Inside a sealed box, one conductor for each pole takes the current from the battery plug to four arm leads. Work from the conductor's middle along its length.

The plug has two M8 posts for it, at ±14 mm. Two 16 mm² cable lugs, each 2 mm thick and drilled for M6, are stacked on one screw at each end, at ±58 mm. A small ring terminal for M5 sits at +27 mm, and a 2.9 mm tapping screw ties the conductor to the box at −38 mm. There's no room for nuts beneath it. The insulating walls stand 7.9 mm from its centre line on one side and 9 mm on the other.

It carries 265 A in the hover, half to each end, and 870 A for a few seconds. Damp air may get in. Volume: 8,000 a year.

Flat copper bar of 14 × 6 mm, sawn to 132 mm, does the whole job without bending. The width leaves about 1 mm to the nearer wall.

In the hover 133 A flows each way: 1.6 A/mm² in the full bar and 3.9 A/mm² beside an M8 hole, where 33.6 mm² is left. At 870 A that neck sees 13 A/mm², which warms copper by less than 1 °C a second, so a few seconds do no harm.

The thickness is set by the threads. With no room for nuts, the M6 lug screws and the M5 terminal screw go into the bar itself, and 6 mm gives the M6 a full diameter of engagement. The plug's posts get 8.4 mm clearance holes, and the tapping screw a 3.4 mm one.

All holes are drilled from one side in a jig. Tin plating keeps the contact faces from tarnishing in damp air.

The part in build123d (millimetres):

```python
"""Busbar. Two screws hold it to the plug's two posts of its pole, and a third to the box."""

import functools
import math
from build123d import *

CLEAR = {3: 3.4, 4: 4.5, 5: 5.5, 6: 6.6, 8: 8.4}  # ISO 273 holes
BUSBAR = (132, 14, 6)
BUSBAR_POST = 14
BUSBAR_FOOT = -38
BUSBAR_LUGS = 58
FEED_LUG_X = 27
CUT = Mode.SUBTRACT
MIDDLE = [(0, 0)]


def pair(u, v):
    return [(u, v), (-u, v)]


def raised(sketch, a, b, at, axis, draft, edge, mode):
    """Extrudes a sketch, rounds the edges of its far end, and patterns it."""
    plane, way = {"x": (Plane.YZ, 1), "y": (Plane.XZ, -1), "z": (Plane.XY, 1)}[axis]
    toward = plane.z_dir * math.copysign(1, way * (b - a))
    face = plane.offset(way * a).location * sketch.face()
    solid = extrude(face, abs(b - a), toward, mode=Mode.PRIVATE).solid()
    if draft:
        solid = solid.draft([f for f in solid.faces() if abs(f.normal_at().dot(toward)) < 0.5], Plane(face.center(), z_dir=toward), draft)
    if edge:
        solid = solid.fillet(edge, solid.faces().sort_by(Axis((0, 0, 0), toward))[-1].edges())
    add([Pos(plane.x_dir * u + plane.y_dir * v) * solid for u, v in at], mode=mode)


def slab(width, height, radius, a, b, at=MIDDLE, axis="z", draft=0, edge=0, mode=Mode.ADD):
    with BuildSketch(mode=Mode.PRIVATE) as sketch:
        RectangleRounded(width, height, radius) if radius else Rectangle(width, height)
    raised(sketch.sketch, a, b, at, axis, draft, edge, mode)


def boss(d, a, b, at=MIDDLE, axis="z", draft=0, edge=0, mode=Mode.ADD):
    with BuildSketch(mode=Mode.PRIVATE) as sketch:
        Circle(d / 2)
    raised(sketch.sketch, a, b, at, axis, draft, edge, mode)


hole = functools.partial(boss, mode=CUT)

length, width, thick = BUSBAR
with BuildPart() as bar:
    slab(length, width, 0, 0, thick)
    hole(CLEAR[8], 0, thick, pair(BUSBAR_POST, 0))
    hole(CLEAR[3], 0, thick, [(BUSBAR_FOOT, 0)])
    hole(6, 0, thick, pair(BUSBAR_LUGS, 0))
    hole(5, 0, thick, [(FEED_LUG_X, 0)])

result = bar.part
```
